A small pasta basket is lifted by one handle at its corner. Datum: the vertical axis of that corner's curve, at the height of the basket's rim wire.

- The rim wire is 4 mm thick and runs round the corner at 24 mm outside radius. A second wire of the same curve lies 10 mm below it. The handle joins both.
- Seen from above, the handle points away from the basket's centre, which is 62 mm behind the datum. Along that line the tank's mouth ends 49 mm in front of the datum. The tank's rim is 12 mm below it.
- A plastic grip, 32 mm wide, 128 mm long and 13 mm thick, is moulded round the far end. All of it must lie outside the mouth and at least 60 mm above the tank's rim.
- Basket and wet pasta weigh 21 N and must not bend or twist the handle for good.
- Steam and salt water.
- Two per cooker: 4,000 a year.

With the hand at the grip's middle, 133 mm out, the load has a lever of 195 mm. One 5 mm wire would see 21 x 195 / 12.3 = 333 MPa. A hairpin with two legs halves that to 167 MPa and also resists twisting.

I bend it from 5 mm cold-drawn 304 rod on a CNC wire bender. The legs are 22 mm apart, so they sit on the corner's curve and leave 2.5 mm of plastic at each side of the grip. Their ends reach 18 mm below the rim wire and cross both wires, which gives four weld points.

The legs rise 77 mm, then lean outward at 11.5 degrees above level for 170 mm. This puts the grip's inner end 70 mm out, beyond the mouth, and its underside 74 mm above the tank's rim. The bends have an inside radius of 5.5 mm, just over one wire diameter.

The model, in FreeCAD:

```python
"""Cranked handle. The origin is midway between the legs' lower ends, 24.1 mm in front of the datum and 18 mm below it; y points away from the basket."""

import FreeCAD as App
import Part
from FreeCAD import Vector
from math import cos, radians, sin, tan

WIRE, WIRE_R = 5, 8  # cold-drawn
CRANK_W = 22
CRANK_H = 77
CRANK_L = 170
CRANK_RISE = 11.5


def crank_path():
    """A hairpin: two legs rise, lean over along y, and meet in the grip."""
    x = Vector(CRANK_W / 2, 0, 0)
    up = Vector(0, 0, 1)
    way = Vector(0, cos(radians(CRANK_RISE)), sin(radians(CRANK_RISE)))
    foot = Vector(0, 0, 0)
    knee = up * CRANK_H
    tip = knee + way * (CRANK_L - CRANK_W / 2)

    # ends of the knee bend
    setback = WIRE_R * tan(radians(90 - CRANK_RISE) / 2)
    low, high = knee - up * setback, knee + way * setback

    # middle of the knee bend
    centre = low + Vector(0, WIRE_R, 0)
    mid = centre + (knee - centre).normalize() * WIRE_R

    return Part.Wire(
        [
            Part.LineSegment(foot - x, low - x).toShape(),
            Part.Arc(low - x, mid - x, high - x).toShape(),
            Part.LineSegment(high - x, tip - x).toShape(),
            Part.Arc(tip - x, tip + way * (CRANK_W / 2), tip + x).toShape(),
            Part.LineSegment(tip + x, high + x).toShape(),
            Part.Arc(high + x, mid + x, low + x).toShape(),
            Part.LineSegment(low + x, foot + x).toShape(),
        ]
    )


path = crank_path()
d = WIRE

profile = Part.Wire(Part.Circle(Vector(-CRANK_W / 2, 0, 0), Vector(0, 0, 1), d / 2).toShape())
result = path.makePipeShell([profile], True, False)
Part.show(result)
```
